Rear half of a child's two-stick remote, with the battery bay in it.

Datum: the parting plane with the front half (z 0, thumbs toward +z); x across from the middle, y up from the tips of the grips (mm).
- The front half's outline is 120 wide at y 25 and ends at y 82, with a grip at each side. Screws of 2.2 x 6.5 enter it from behind at (±21, 76.5) and (±49, 22), with their heads bearing at z -2.5.
- Two AA cells along x, 15 apart about y 57, loaded from behind. Spring terminals of 0.2 sheet slide in at both ends: two 13 wide at -x, one 28 wide at +x. Each 13 wide one has a solder tab, 3 wide, that stands through the bay's ceiling to z -1.4. A reversed cell must not connect.
- A lid, 1.4 thick, with captive screws at (0, 38.5) and (0, 75.5).
- The circuit board's underside is at z -1. Thumbs press on it near (±39, 60) and (±15, 44).
- An antenna sleeve with a 4.4 neck leaves along y at x 0. The wall that it straddles lies between y 86.6 and 88.
- No deeper than z -25; must survive falls. 200,000 a year.

Shell, battery bay and board supports all face along z, so they fit in one ABS moulding from a two-plate tool.

The back lies at z -20, and the outer wall is 1.25 mm thick with slanted edges for small hands; it thins to 1.0 mm where these meet the back. The bay is 15.1 mm deep, and its ceiling ends at z -3.4, which leaves 2.4 mm under the board. The terminals' solder tabs come within 0.4 mm of the board, so its underside must have no solder or bare copper above them. The bay's walls and the lid hold the cells; the low rib between them clears both by 1.5 mm. Hooked ribs form the slots for the terminals. Further ribs stop a cell before it flattens a spring, and keep a reversed one off the plus terminal. They clear its spring by only 0.2 mm, and in plain slots, 1.2 mm wide, the terminal could stand 0.8 mm off the end wall and connect. So the hooks' lips come close to that wall: with the draft, the gap narrows from 0.44 mm at their ends to 0.25 mm at the ceiling, which lets the spring come forward by 0.1 mm at most. The other 0.1 mm is little, so reversed cells must be tried in the first mouldings. The lips are so close over only 0.6 mm of their width, at the terminal's edges, and slant away from there, because the tool's steel behind them would otherwise be a frail blade. Raised marks show the polarity.

Four slim props reach up to z -1, under the sticks and the buttons, so thumb force passes into the back and doesn't bend the board.

The case screws sit in deep wells, because their heads bear only 2.5 mm from the parting. At full height, the mouths of the upper two would leave an edge only 0.05 mm thick beside the slanted edge, which would chip in a fall. A notch, 4 mm wide, cuts the rim there back to z -19, where it is 0.6 mm thick. Each lid screw has a boss with a wide mouth, into which its thread withdraws while it stays in the lid. A half hump at the top closes round the sleeve's neck.

CAD program (CadQuery, mm):

```python
"""Remote back."""

import math
import cadquery as cq

WALL = 1.5
DRAFT = 1.0
RIB_DRAFT = 0.6
SIDES = (1, -1)  # both ways from a middle
BOSS, PILOT, CLEAR, HEAD_ROOM = 4.4, 1.7, 2.5, 4.8  # for ST2.2 tapping screws
LEAD_IN = 0.3
CELL_PITCH = 15.0
BAY_HALF = 27.8
BAY_DEEP = 15.1
LID_THICK = 1.4
LID_SCREW_LONG = 10.5
LID_WAIST_LONG = 6.0
LID_BOSS = LID_SCREW_LONG - LID_THICK + 2
CELL_STOPS = {"plus": 24.1, "minus": 25.55}  # ribs that the cell's shoulder and foot meet before a contact is overbent; a reversed cell stays off the plus contact, which the hooks keep at the end wall
CONTACT_X = BAY_HALF - 0.17
TAB_WIDE = 3.0
BOARD_THICK = 1.2
REMOTE_OUTLINE = [(33, 82.3, 10), (44, 76, 10), (54.3, 67.5, 11), (54.3, 51.5), (59, 39, 25), (60.2, 25, 60), (58.5, 9, 12), (53, 0), (44.5, 3.5), (31, 36), (10, 31), (7, 20)]
REMOTE_BACK = -20.0
REMOTE_BACK_WALL = 1.25
REMOTE_BOARD_TOP = 0.2
POD_AT = (39.0, 60.0)
BUTTON_AT = (15.0, 44.0)
ANTENNA_Y = (88.0, 96.0)
REMOTE_BAY_Y, REMOTE_LID_SCREWS = 57.0, [(0.0, 38.5), (0.0, 75.5)]
REMOTE_SCREWS = [(21.0, 76.5), (49.0, 22.0)]


def polar(centre, r, angle):
    return centre[0] + r * math.cos(math.radians(angle)), centre[1] + r * math.sin(math.radians(angle))


def bearing(a, b):
    return math.degrees(math.atan2(b[1] - a[1], b[0] - a[0]))


def box(u0, u1, v0, v1, r=0):
    return [(u0, v0, r), (u1, v0, r), (u1, v1, r), (u0, v1, r)]


def whole(half):
    """A symmetric outline from its right half."""
    return half + [(-c[0], *c[1:]) for c in reversed(half) if c[0]]


def strip(a, b, width):
    """A bar from a to b."""
    across = bearing(a, b) + 90
    return [polar(a, width / 2, across), polar(a, -width / 2, across), polar(b, -width / 2, across), polar(b, width / 2, across)]


def inset(outline, by):
    """The outline with each side moved inward."""
    ring = list(zip(outline[-1:] + outline[:-1], outline, outline[1:] + outline[:1]))
    hand = math.copysign(1, sum(b[0] * c[1] - c[0] * b[1] for _, b, c in ring))
    moved = []
    for a, b, c in ring:
        bend = (bearing(b, c) - bearing(a, b) + 180) % 360 - 180
        corner = polar(b, by / math.cos(math.radians(bend / 2)), bearing(a, b) + bend / 2 + 90 * hand)
        moved.append((*corner, max(b[2] - by * math.copysign(1, bend * hand), 0.2)) if len(b) > 2 and b[2] else corner)
    return moved


def sketch(outline, at):
    """The closed wire of an outline at a height, with its corners rounded."""
    corners = []
    for a, b, c in zip(outline[-1:] + outline[:-1], outline, outline[1:] + outline[:1]):
        r, bend = b[2] if len(b) > 2 else 0, (bearing(b, c) - bearing(a, b) + 180) % 360 - 180
        reach = r * math.tan(math.radians(abs(bend) / 2))
        crown = polar(b, math.hypot(r, reach) - r, bearing(a, b) + bend / 2 + math.copysign(90, bend))
        corners.append((polar(b, reach, bearing(b, a)), crown, polar(b, reach, bearing(b, c))))
    path = cq.Workplane("XY", origin=(0, 0, at)).moveTo(*corners[0][0])
    for (start, crown, end), following in zip(corners, corners[1:] + corners[:1]):
        if math.dist(start, end) > 1e-6:
            path = path.threePointArc(crown, end)
        if math.dist(end, following[0]) > 1e-6:
            path = path.lineTo(*following[0])
    return path.close()


def prism(outline, start, end, draft=0.0):
    """An outline extruded from start to end; with draft it narrows on the way."""
    if draft < 0:  # drawn from its wide end, which keeps the corners sharp
        outline = inset(outline, abs(end - start) * math.tan(math.radians(draft)))
        start, end, draft = end, start, -draft
    return sketch(outline, start).extrude(end - start, taper=draft)


def rod(centre, d, start, end, draft):
    """A round of diameter d at start; it narrows toward end."""
    long = abs(end - start)
    return cq.Workplane(obj=cq.Solid.makeCone(d / 2, d / 2 - long * math.tan(math.radians(draft)), long, cq.Vector(*centre, start), cq.Vector(0, 0, end - start)))


def lofted(sections):
    """A solid through sections (height, outline)."""
    return cq.Workplane(obj=cq.Solid.makeLoft([sketch(outline, at).val() for at, outline in sections], True))


def gathered(tools, pair=False):
    """Several solids on one workplane; pair: on both sides."""
    solids = [s for tool in tools for s in tool.solids().vals()]
    if pair:
        solids += [s.mirror("YZ") for s in solids]
    return cq.Workplane("XY").newObject(solids)


def cell_rows(middle, count):
    return [middle + (k - (count - 1) / 2) * CELL_PITCH for k in range(count)]


def contact_seats(middle, count):
    """(end of the bay, y, cells that it touches) for each contact; the first cell has its plus toward +x."""
    rows = cell_rows(middle, count)
    return [(-1, rows[0], 1), ((-1) ** (count - 1), rows[-1], 1)] + [((-1) ** k, (rows[k] + rows[k + 1]) / 2, 2) for k in range(count - 1)]


def battery_bay(part, middle, mouth, count):
    """Adds a bay for AA cells (IEC LR6), with a low rib between neighbouring cells, and hooked ribs that the contacts slide behind."""
    half, ceiling = count * CELL_PITCH / 2 + 0.1, mouth + BAY_DEEP
    # from the end wall, from the edge of the cells' pitch; the lip slants away, for the tool's strength
    hook = [
        [(-0.5, -0.7), (-0.5, 0.8), (2.3, 0.8), (2.3, -0.7)],
        [(0.4, 0.0), (0.4, 1.4), (1.2, 1.9), (2.3, 1.9), (2.3, 0.0)],
    ]
    part = part.union(prism(box(-BAY_HALF - WALL, BAY_HALF + WALL, middle - half - WALL, middle + half + WALL, 1), mouth, ceiling + WALL, RIB_DRAFT))
    part = part.cut(prism(box(-BAY_HALF, BAY_HALF, middle - half, middle + half), mouth, ceiling, RIB_DRAFT))
    for y in cell_rows(middle, count - 1):
        rib = [(y - 2, ceiling + 0.5), (y + 2, ceiling + 0.5), (y + 0.5, ceiling - 2.4), (y - 0.5, ceiling - 2.4)]
        part = part.union(cq.Workplane("YZ").polyline(rib).close().extrude(18, both=True))
    for end, y, cells in contact_seats(middle, count):
        for side in SIDES:
            for piece in hook:
                outline = [(end * (BAY_HALF - x), y + side * (cells * CELL_PITCH / 2 - d)) for x, d in piece]
                part = part.union(prism(outline, ceiling + 0.5, mouth + 6, RIB_DRAFT))
        if cells == 1:
            part = part.cut(prism(box(*sorted((end * (BAY_HALF - 1.2), end * (CONTACT_X + 0.1))), y - TAB_WIDE / 2 - 0.2, y + TAB_WIDE / 2 + 0.2), ceiling - 0.1, ceiling + 3))
    for k, y in enumerate(cell_rows(middle, count)):
        for end, stop in zip(((-1) ** k, -(-1) ** k), CELL_STOPS.values()):
            part = part.union(gathered(prism(box(*sorted((end * stop, end * (BAY_HALF - 1.15))), *sorted((y + s * 4.2, y + s * 5.9))), mouth + 6.5, ceiling + 0.5, -RIB_DRAFT) for s in SIDES))
            part = part.union(prism(box(end * 19 - 2, end * 19 + 2, y - 0.4, y + 0.4), ceiling - 0.3, ceiling + 0.5))  # polarity marks
        part = part.union(prism(box((-1) ** k * 19 - 0.4, (-1) ** k * 19 + 0.4, y - 2, y + 2), ceiling - 0.3, ceiling + 0.5))
    return part


def lid_pilot(centre, mouth):
    """The hole for a captive screw: a pocket that its thread withdraws into, then the pilot."""
    pocket = mouth + LID_WAIST_LONG - LID_THICK
    profile = [(0, mouth), (1.3, mouth), (1.25, pocket - LEAD_IN), (PILOT / 2, pocket), (PILOT / 2, mouth + LID_BOSS - 1.2), (0, mouth + LID_BOSS - 1.2)]
    return cq.Workplane("XZ", origin=(*centre, 0)).polyline(profile).close().revolve(360, (0, 0), (0, 1))


def screw_boss(centre, root, top, wall):
    """wall: the place in a wall beside it to which it is tied."""
    a, b, c, d = strip(polar(centre, BOSS / 2, bearing(wall, centre)), wall, BOSS)
    return prism([(*a, BOSS / 2 - 0.1), (*b, BOSS / 2 - 0.1), c, d], top, root, -RIB_DRAFT)


def remote_body(wall, top, bevel):
    """One half of the remote's body from the parting to its face at top, less a wall; bevel: the height of its slanted edge."""
    outline, way = whole(REMOTE_OUTLINE), math.copysign(1, top)
    upright = abs(top) - bevel
    return lofted([(0, inset(outline, wall)), (way * (upright - wall / 3), inset(outline, wall + upright * math.tan(math.radians(DRAFT)))), (top - way * wall, inset(outline, 3.2 + wall / 3))])


def antenna_foot(part, way):
    """Adds one half of the hump that holds the antenna's sleeve."""
    y = ANTENNA_Y[0]
    hump = whole([(7.2, 81), (6.7, y - 2.5), (4.6, y)])
    part = part.union(lofted([(0, hump), (way * 3, inset(hump, 0.1)), (way * 4.8, whole([(4.5, 81), (4.2, y - 3), (3, y - 0.5)]))]))
    part = part.cut(prism(whole([(4.6, 79), (4.6, y - 3), (3.6, y - 1.4)]), 0, way * 3.3, DRAFT))
    return part.cut(cq.Workplane("XZ", origin=(0, y + 1, 0)).circle(4.6 / 2).extrude(3))


back = REMOTE_BACK
part = remote_body(0, back, 5).cut(remote_body(REMOTE_BACK_WALL, back, 5))
part = antenna_foot(part, -1)
part = battery_bay(part, REMOTE_BAY_Y, back, 2)
part = part.union(gathered(screw_boss((x, y), back + 1, back + LID_BOSS, (x, y + math.copysign(2.6, REMOTE_BAY_Y - y))) for x, y in REMOTE_LID_SCREWS))
part = part.cut(gathered(lid_pilot(c, back) for c in REMOTE_LID_SCREWS))

# props under the board
props = [(POD_AT, back + 1), ((BUTTON_AT[0], BUTTON_AT[1] + 1), back + BAY_DEEP + 1)]
part = part.union(gathered((rod(c, 2.6, REMOTE_BOARD_TOP - BOARD_THICK, root, -RIB_DRAFT) for c, root in props), pair=True))

(x, y), grip = REMOTE_SCREWS
upper = prism(box(x - 3.7, x + 3.7, y - 3.6, y + 6), -1, back + 1, -RIB_DRAFT).intersect(remote_body(0.7, back, 5))
part = part.union(gathered([upper, rod(grip, 7.2, -1, back + 1, -RIB_DRAFT)], pair=True))
wells = [rod(c, HEAD_ROOM + 0.3, back, -1 - WALL, RIB_DRAFT) for c in REMOTE_SCREWS]
holes = [cq.Workplane("XY", origin=(*c, -5)).circle(CLEAR / 2).extrude(5) for c in REMOTE_SCREWS]
part = part.cut(gathered(wells + holes, pair=True))
part = part.cut(gathered([prism(box(x - 2, x + 2, y, y + 8), back, back + 1, RIB_DRAFT)], pair=True))  # cuts back the upper wells' thin rim beside the slanted edge

result = part
```
